Each finger and thumb joint of this prosthetic hand turns on a hardened 2.99 mm shaft held in two bearings, which adds up to 10,000 bearings a year. Each one sits in a 5 mm hole through an aluminium cheek 2.2 mm thick; on the inner side a tongue turns 0.2 mm from the cheek, and on the outer side the shaft has a 5.5 mm head. The joints swing slowly through about 90 degrees, are greased once and get splashed, and a 32 N push on an open finger puts 390 N on one bearing.

Slow swings under a high load suit a plain bearing; the balls of so small a ball bearing would dent. Phosphor bronze runs well on a hardened shaft. Over the body's length of 2.3 mm, 390 N gives 390 / (3 x 2.3) = 57 MPa.

The body is 5.02 mm for a press fit, with a 0.3 mm lead-in, and the bore is 3.03 mm. At 2.3 mm long it stands 0.1 mm proud inside the cheek. The tongue therefore rubs on bronze and not on aluminium, with 0.1 mm of play.

An 8.1 mm flange, 0.9 mm thick, sets the depth of pressing and takes side loads from the shaft's head. The head sits in a recess 6.6 mm wide and 0.3 mm deep. Seat and bore are turned in one chucking, so they run true. Nickel plating keeps the visible flange bright. A silicone plug covers the bore, the recess and the inner end during plating, for shaft, head and tongue must run on bare bronze. The body's 5.02 mm is measured over the nickel.

The part in CadQuery (millimetres):

```python
"""Pivot bush. Origin on the end that faces the tongue."""

import cadquery as cq

LEAD_IN = 0.3  # chamfer round the end that enters the cheek first
BUSH_BORE = 3.03
BUSH_D = 5.02
BUSH_L = 2.3
BUSH_FLANGE = 8.1
BUSH_FLANGE_T = 0.9
BUSH_SINK = (6.6, 0.3)

result = (
    cq.Workplane("XY")
    .circle(BUSH_D / 2)
    .extrude(BUSH_L)
    .faces("<Z")
    .chamfer(LEAD_IN)
    .union(cq.Workplane("XY", origin=(0, 0, BUSH_L)).circle(BUSH_FLANGE / 2).extrude(BUSH_FLANGE_T))
    .faces(">Z")
    .workplane()
    .cboreHole(BUSH_BORE, *BUSH_SINK)
)
```
